Design the threaded seat that holds a stack of circuit boards above the deck of a small drone. Four go into each frame, 2,000 a year.

Datum: the deck's top face. The deck is 2 mm laminate with a reamed 4.3 mm hole, and a recess 5.6 mm across and 0.7 mm deep in its underside. The seat is pressed in from below. An arm slides along that underside when it is changed, so nothing may project there.

Above the deck, the lowest board must clear neighbouring nuts that are 1 mm high by another 1 mm. Boards are 1.6 mm thick and held from above by M2 x 5 screws, or by 3 mm M2 studs. They are taken off and refitted often.

In a hard landing each seat may see 16 N along its axis, either way. It must not turn when the screw is driven.

A thread that is used often, and a knurl that must bite into laminate, call for steel. The free-cutting grade 11SMnPb30 suits a small turned part, which is then tumbled and blackened.

The barrel stands 2 mm above the deck, which gives the 1 mm over the nuts. At 4.2 mm across it passes the 4.3 mm hole and guides the pressing.

The shank is turned to 4.35 mm with a 0.3 mm lead-in. A straight knurl then raises crests to 4.6 mm, which grip the hole against turning.

The flange, 5.4 x 0.6 mm, sits in the recess 0.1 mm below the face, so the arm passes. It takes the upward pull: 16 N on 8.4 mm² is 2 MPa. A downward push is held by the knurl, whose grip is to be tested, with the arm 0.1 mm below as a stop.

The M2 thread runs right through, 3.9 mm long. An M2 x 5 screw through the board uses 3.4 mm of it, and a 3 mm stud seats fully.

CAD program (FreeCAD, mm):

```python
"""Board spacer."""

import FreeCAD as App
import Part
from FreeCAD import Vector

PLATE_T = 2
SPACER_D, SPACER_H, SPACER_CHAMFER, SPACER_MOUTH = 4.2, 2, 0.2, 2.2
SHANK_D, SHANK_LEAD_IN = 4.35, 0.3  # as turned; a straight knurl raises crests of 4.6, which hold it against turning
FLANGE_D, FLANGE_T = 5.4, 0.6  # takes the pull of the boards
RECESS_DEPTH = 0.7
SHANK_L = PLATE_T - RECESS_DEPTH
M2 = 2

foot = -SHANK_L - FLANGE_T
flange = Part.makeCylinder(FLANGE_D / 2, FLANGE_T, Vector(0, 0, foot))
shank = Part.makeCylinder(SHANK_D / 2, SHANK_L - SHANK_LEAD_IN, Vector(0, 0, -SHANK_L))
lead_in = Part.makeCone(SHANK_D / 2, SPACER_D / 2, SHANK_LEAD_IN, Vector(0, 0, -SHANK_LEAD_IN))
spacer = Part.makeCylinder(SPACER_D / 2, SPACER_H)
top_edge = [e for e in spacer.Edges if abs(e.CenterOfMass.z - SPACER_H) < 1e-6]
spacer = spacer.makeChamfer(SPACER_CHAMFER, top_edge)
spacer = spacer.multiFuse([lead_in, shank, flange]).removeSplitter()

# M2 hole with a 90 degree countersink at the top
sink_depth = (SPACER_MOUTH - M2) / 2
hole = Part.makeCylinder(M2 / 2, SPACER_H - foot + 2, Vector(0, 0, foot - 1))
sink = Part.makeCone(M2 / 2, SPACER_MOUTH / 2, sink_depth, Vector(0, 0, SPACER_H - sink_depth))

result = spacer.cut(hole).cut(sink)
Part.show(result)
```
